The wrist's drive tube turns 163.6° each way inside the forearm, and a 3 mm motor lead goes into it. The lead must be held on the tube, so that only the coil below it flexes. Two pieces per robot close round the tube, one from each side: 100 a year.

Datum: the tube's axis, at the height of its cable holes. The tube is 50 mm outside with a 3 mm wall, and has two opposite 16 mm holes. The lead climbs the tube's outside from below and enters at one hole; the metal edge mustn't chafe it. The coil lies in a fixed cup, 65.5 mm inside and 69.5 mm outside, whose open rim is 22 mm below the datum. The turns must not climb out.

Nothing may reach beyond 35 mm from the axis. Pull on the lead is a few newtons.

One shape serves both sides, which halves the drawings and spares. The tube has a hole on each side, so each half has a 15.5 mm spigot that fills one. The spigots stop the collar slipping or turning. The front one lines the hole's sides, but not the edge under the lead: the 4 mm slot for the bend runs out through the spigot's lower side, as it must for the lead to be laid in with its plug on, and leaves the metal bare there. The tube's designer is therefore asked to round that lower edge to 1.5 mm radius inside and out, over a width of 6 mm: the slot's 4 mm and 1 mm on each side. Both holes need it, since the tube fits either way round. No collar goes on a tube without it. Below the rounding the groove still presses the lead on the tube over 7.5 mm.

Each half is sintered PA12, 66 mm outside and 31 mm high. Its underside clears the cup's rim by 1 mm and covers the mouth, so it is also the coil's lid. At 33 mm radius it stays inside the 35 mm limit.

A groove 2.7 mm wide and deep presses the 3 mm lead against the tube. It flares over its lowest 4 mm, where the lead comes up from the coil, and opens inside the spigot to give the bend room.

The halves stand 0.8 mm apart, so the screws really clamp. Each half has one clearance hole and one pilot, and the head's seat is open to the side.

The part in build123d (millimetres):

```python
"""Lead collar. The front half; the back half is the same piece turned round. Its spigot lines the drive tube's hole except at the slot for the lead, where the tube's own edge must be rounded;
its groove presses the claw's lead on the tube, and its underside is the lid of the cup in which the lead coils.
z runs up the tube's axis, and the brief's datum lies at z = -112; the front is -y."""

from build123d import *

X, Y, Z = Vector(1, 0, 0), Vector(0, 1, 0), Vector(0, 0, 1)
SIDES = (1, -1)  # left, right
CUT = Mode.SUBTRACT
STANDING = (Align.CENTER, Align.CENTER, Align.MIN)
CLEAR = {2.9: 3.4, 3: 3.4, 4: 4.5, 4.2: 4.5, 5: 5.5, 6: 6.6, 6.3: 6.6, 8: 9, 10: 11}
PILOT = {2.9: 2.3, 4.2: 3.3, 6.3: 5.0}  # for thread-forming screws in plastics
SQUEEZE = 0.6
CLAMP_MOUTH = (4, 6)  # length and radius of the flared end of the lead's groove
CLAW_LEAD = 3
DRIVE_TUBE_D = 50
DRIVE_TUBE_WALL = 3
CLAW_LEAD_Z, CLAW_LEAD_HOLE = -112, 16  # in the drive tube; it passes the claw motor's plug
LEAD_COLLAR_D, LEAD_COLLAR_Z, LEAD_COLLAR_SCREW = 66, (-133, -102), (29, -5, -117)


def along(at, way):
    """A place whose z points the given way."""
    return Plane(at, z_dir=way).location


def block(xs, ys, zs, mode=Mode.ADD):
    with Locations((sum(xs) / 2, sum(ys) / 2, sum(zs) / 2)):
        Box(*(abs(b - a) for a, b in (xs, ys, zs)), mode=mode)


def boss(points, way, d, length, mode=Mode.ADD):
    with Locations(*[along(at, way) for at in points]):
        Cylinder(d / 2, length, align=STANDING, mode=mode)


def bore(points, way, d, depth):
    boss(points, way, d, depth, CUT)


def gripped(d):
    return d - min(SQUEEZE, d / 10)


def notch(at, way, d, depth, toward, reach=20):
    """A round-ended slot that starts about the given point and is open toward one side; here it seats the screw's head."""
    with BuildSketch(Plane(at, x_dir=toward, z_dir=way), mode=Mode.PRIVATE) as slot:
        with Locations((reach / 2, 0)):
            SlotCenterToCenter(reach, d)
    extrude(slot.sketch, depth, mode=CUT)


(low, high), (x, seat, z), tube = LEAD_COLLAR_Z, LEAD_COLLAR_SCREW, DRIVE_TUBE_D / 2
wide, mouth, hole = gripped(CLAW_LEAD), CLAMP_MOUTH[0], CLAW_LEAD_HOLE / 2
with BuildPart() as half:
    boss([(0, 0, low)], Z, LEAD_COLLAR_D, high - low)
    bore([(0, 0, low)], Z, DRIVE_TUBE_D, high - low)
    block((-40, 40), (-0.4, 40), LEAD_COLLAR_Z, CUT)
    boss([(0, DRIVE_TUBE_WALL - tube, CLAW_LEAD_Z)], -Y, CLAW_LEAD_HOLE - 0.5, DRIVE_TUBE_WALL + 1)
    with BuildSketch(Plane.XZ):
        with BuildLine():
            Polyline((wide / 2, low + mouth), (wide / 2, CLAW_LEAD_Z), (-wide / 2, CLAW_LEAD_Z), (-wide / 2, low + mouth))
            for s in SIDES:
                TangentArc((s * wide / 2, low + mouth), (s * (wide / 2 + 1.5), low), tangent=(0, -1))
            Line((wide / 2 + 1.5, low), (-wide / 2 - 1.5, low))
        make_face()
    extrude(amount=tube + wide, mode=CUT)
    block((-2, 2), (-tube - 4, 0), (CLAW_LEAD_Z - hole, CLAW_LEAD_Z + hole - 2), CUT)  # room for the lead's bend
    bore([(-x, 0, z)], -Y, CLEAR[2.9], -seat)
    notch((-x, seat, z), -Y, 6.2, 20, -X)  # the seat of the screw's head is open to the side
    bore([(x, 0, z)], -Y, PILOT[2.9], 9.5)

result = half.part
```
